- Upright axis of a surveying instrument that measures angles to seconds of arc. It carries 4.2 kg and turns at up to 180°/s.
- Datum: Z = 0 is the top of a thrust bearing's upper washer, 30 mm bore, 47 mm outside.
- Below: a hardened steel sleeve, 24 mm bore, from Z = −4 to −39. Play 0.006 mm.
- Above: the frame's face at Z = 4, with a 16 mm centring bore 4.5 mm deep and three M3 screws on a 17.5 mm radius at 32°, 152° and 272°.
- Lower end: a motor hub under a 0.5 mm shim, from Z = −38.5. It has a 12 mm spigot reaching to Z = −37, an 8.5 mm bore and three M2.5 screws on a 9.2 mm radius, 120° apart.
- Leads and a light beam pass through the middle.
- Loads: 0.75 N m of torque; 15 N m of bending when snatched up on its side.
- −20 to +50 °C; 3,000 a year.

Strength hardly matters here. At 15 N m, a 24 mm shaft with a 9 mm bore sees 15,000 / 1,330 = 11 MPa. Wear and roundness decide.

The shaft is 42CrMo4, turned, drilled and tapped soft, then hardened to 50 HRC and ground. Steel in a steel sleeve keeps its play through frost and heat. The journal is 23.994 mm and is paired with its own sleeve.

A flange 44 mm across and 4 mm thick sits on the bearing's washer, over a 30 mm shoulder that centres it. Its upper face carries the frame, with a spigot 3 mm high in the 16 mm bore. Both flange faces and the lower end are ground, because any wobble there tilts the frame or the motor. In a plain corner between the spigot and the upper face a grinding wheel leaves a radius, and with only 0.015 mm of gap round the spigot the sharp edge of the frame's bore would ride on it. So a groove 1.5 mm wide and 0.3 mm deep runs round the spigot in that face, and the edge of the wheel that grinds the face, rounded by 0.3 mm at most, runs out in it. A wheel on the spigot can't dip into the groove without cutting the face beyond it, and would leave its radius at the spigot's foot. So the spigot is turned to size after hardening, with a pointed CBN tool of 0.2 mm nose radius that runs down into the groove. The M3 threads run right through the flange.

The 9 mm bore clears the hub's 8.5 mm. At the lower end it opens to 12 mm for 2 mm, to centre the hub's spigot.

The model, in build123d:

```python
"""Azimuth shaft. The brief's Z = 0, the top of the bearing's upper washer, lies at z = 114 here."""

import math
from build123d import *

PITCH = {1.6: 0.35, 2: 0.4, 2.5: 0.45, 3: 0.5, 4: 0.7, 5: 0.8, 6: 1}
SHAFT_D, SHAFT_BORE, SHAFT_Z, DECK_Z, FIT = 24, 9, 75, 118, 0.006  # shaft and sleeve are hardened, ground and paired
THRUST_Z = 103
SHIM_T = 0.5
FLANGE_PILOT, FLANGE_SCREW_R, FLANGE_SCREW_ANGLES = 16, 17.5, (32, 152, 272)
STEM_D = 12
HUB_SCREW_R = 9.2
HUB_SCREW_ANGLES = (90, 210, 330)


def polar(r, angle):
    return r * math.cos(math.radians(angle)), r * math.sin(math.radians(angle))


def around(r, angles):
    return [polar(r, a) for a in angles]


def corners_at(sketch, corners):
    return [v for v in sketch.vertices() if any(math.dist((v.X, v.Y), c[:2]) < 1e-4 for c in corners)]


def shape(*corners):
    """A closed outline through (u, v), or (u, v, radius) where the corner is round."""
    points = [c[:2] for c in corners]
    anticlockwise = sum(a[0] * b[1] - a[1] * b[0] for a, b in zip(points, points[1:] + points[:1])) > 0
    with BuildSketch() as s:
        Polygon(*(points if anticlockwise else points[::-1]), align=None)
        for radius in sorted({c[2] for c in corners if len(c) > 2 and c[2] > 0}):
            fillet(corners_at(s, [c for c in corners if c[2:] == (radius,)]), radius)
    return s.sketch


def section(*corners):
    """Half the section of a round piece, through (r, z), or (r, z, chamfer)."""
    with BuildSketch() as s:
        add(shape(*[c[:2] for c in corners]))
        for size in sorted({c[2] for c in corners if len(c) > 2}):
            chamfer(corners_at(s, [c for c in corners if c[2:] == (size,)]), size)
    return Plane.XZ * s.sketch


def turned(*corners, mode=Mode.ADD):
    revolve(section(*corners), Axis.Z, mode=mode)


def plain(at, along, d, depth):
    return {"at": tuple(at), "along": tuple(along), "d": d, "depth": depth}


def tapped(at, along, size, depth, pitch=None):
    pitch = pitch or PITCH[size]
    return {**plain(at, along, round(size - pitch, 2), depth + 3 * pitch), "tap": size, "tap_depth": depth, "pitch": pitch}


def drill(holes):
    """Drilled holes, and their threads at the major diameter."""
    sizes = [(h, h[d], h[depth]) for h in holes for d, depth in (("d", "depth"), ("tap", "tap_depth")) if d in h]
    add([Solid.make_cylinder(d / 2, depth + 0.3, Plane(h["at"], z_dir=h["along"]).offset(-0.3)) for h, d, depth in sizes], mode=Mode.SUBTRACT)


UP = (0, 0, 1)
DOWN = (0, 0, -1)
SLEEVE_TOP = THRUST_Z + 7
SHAFT_END = SHAFT_Z + SHIM_T
HUB_SCREWS = around(HUB_SCREW_R, HUB_SCREW_ANGLES)
FLANGE_SCREWS = around(FLANGE_SCREW_R, FLANGE_SCREW_ANGLES)
SHAFT_FLANGE_R, SHAFT_PILOT_R = 22, FLANGE_PILOT / 2 - 0.015
RELIEF_W, RELIEF_H = 1.5, 0.3  # the groove round the spigot, where the grinding wheel runs out: width and depth
AZIMUTH_SHAFT_HOLES = [*[tapped((x, -y, SHAFT_END), UP, 2.5, 7) for x, y in HUB_SCREWS], *[tapped((*at, DECK_Z), DOWN, 3, 5) for at in FLANGE_SCREWS]]
THRUST_BORE = 30  # bore of the shaft washer
THRUST_H = 11  # height

r, under = (SHAFT_D - FIT) / 2, THRUST_Z + THRUST_H
with BuildPart() as p:
    turned((STEM_D / 2, SHAFT_END, 0.3), (r, SHAFT_END, 0.5), (r, SLEEVE_TOP + 0.3), (THRUST_BORE / 2, SLEEVE_TOP + 0.3, 0.3), (THRUST_BORE / 2, under), (SHAFT_FLANGE_R, under, 0.3), (SHAFT_FLANGE_R, DECK_Z, 0.3),
           (SHAFT_PILOT_R + RELIEF_W, DECK_Z), (SHAFT_PILOT_R + RELIEF_W, DECK_Z - RELIEF_H), (SHAFT_PILOT_R, DECK_Z - RELIEF_H), (SHAFT_PILOT_R, DECK_Z + 3, 0.5), (SHAFT_BORE / 2, DECK_Z + 3, 0.5), (SHAFT_BORE / 2, SHAFT_END + 2), (STEM_D / 2, SHAFT_END + 2))
    drill(AZIMUTH_SHAFT_HOLES)

result = p.part
```
